Design a bracket that lifts a satellite antenna above a drone's electronics. Datum: the antenna's axis where it meets the deck, y toward the bracket's foot.

The antenna is 28 mm across, weighs 18 g and must sit with its base 46 mm above the deck, which brings its top about level with the battery tops. Two M3 screws, 9 mm either side of the axis in x, enter it from below. The deck offers two M3 threads at x ±9, y 36, driven from above.

Underneath one of the two stands a flight controller, up to 32 mm high and reaching y 12; its mounting plate, 8 to 10 mm up, reaches y 22. Neither may be touched, and both must come out once the bracket is off. The place is dry, but it shakes with the rotors. Two per aircraft, 300 a year.

The antenna has to stand over the controller while its screws are beside it, so the bracket is a Z: a top, an upright web and a foot turned away from the antenna. It is laser cut from 2 mm 5052-H32, which takes the 2 mm inside bends, then bent twice and anodised.

The web stands at y 25, 3 mm clear of the controller's mounting plate. The underside of the top is at 44 mm, 12 mm above the controller. The foot runs to y 42, and its screws sit 9 mm behind the web, so their heads clear the bend and a driver comes straight down.

All three flats are 28 mm wide, the antenna's own width, which keeps the web stiff sideways for 18 g. Four 3.4 mm holes, 18 x 36 mm apart, take the screws, and the end corners are rounded to R4.

The part in CadQuery (millimetres):

```python
"""Antenna mast. A bent Z with the antenna's axis at the origin and its foot toward +y."""

import cadquery as cq

M3_CLEAR = 3.4
SHEET_R = 2
GNSS_D = 28
GNSS_PITCH = 18
MAST_T, MAST_H, MAST_WEB, MAST_SCREW, MAST_TOE = 2, 46, 25, 36, 42  # measured from the deck and from the antenna's axis

under, back = MAST_H - MAST_T, MAST_WEB + MAST_T
mast = (
    cq.Workplane("YZ")
    .polyline([(-GNSS_D / 2, under), (MAST_WEB, under), (MAST_WEB, 0), (MAST_TOE, 0), (MAST_TOE, MAST_T), (back, MAST_T),
               (back, MAST_H), (-GNSS_D / 2, MAST_H)])
    .close()
    .extrude(GNSS_D / 2, both=True)
)
for corners, radius in ((((MAST_WEB, under), (back, MAST_T)), SHEET_R), (((MAST_WEB, 0), (back, MAST_H)), SHEET_R + MAST_T)):
    first, second = [cq.selectors.NearestToPointSelector((0, y, z)) for y, z in corners]
    mast = mast.edges("|X").edges(first + second).fillet(radius)

mast = mast.edges("|Z").edges("<Y or >Y").fillet(4)
mast = (
    mast.faces(">Z")
    .workplane(origin=(0, MAST_SCREW / 2, 0))
    .rarray(GNSS_PITCH, MAST_SCREW, 2, 2)
    .hole(M3_CLEAR)
)

result = mast
```
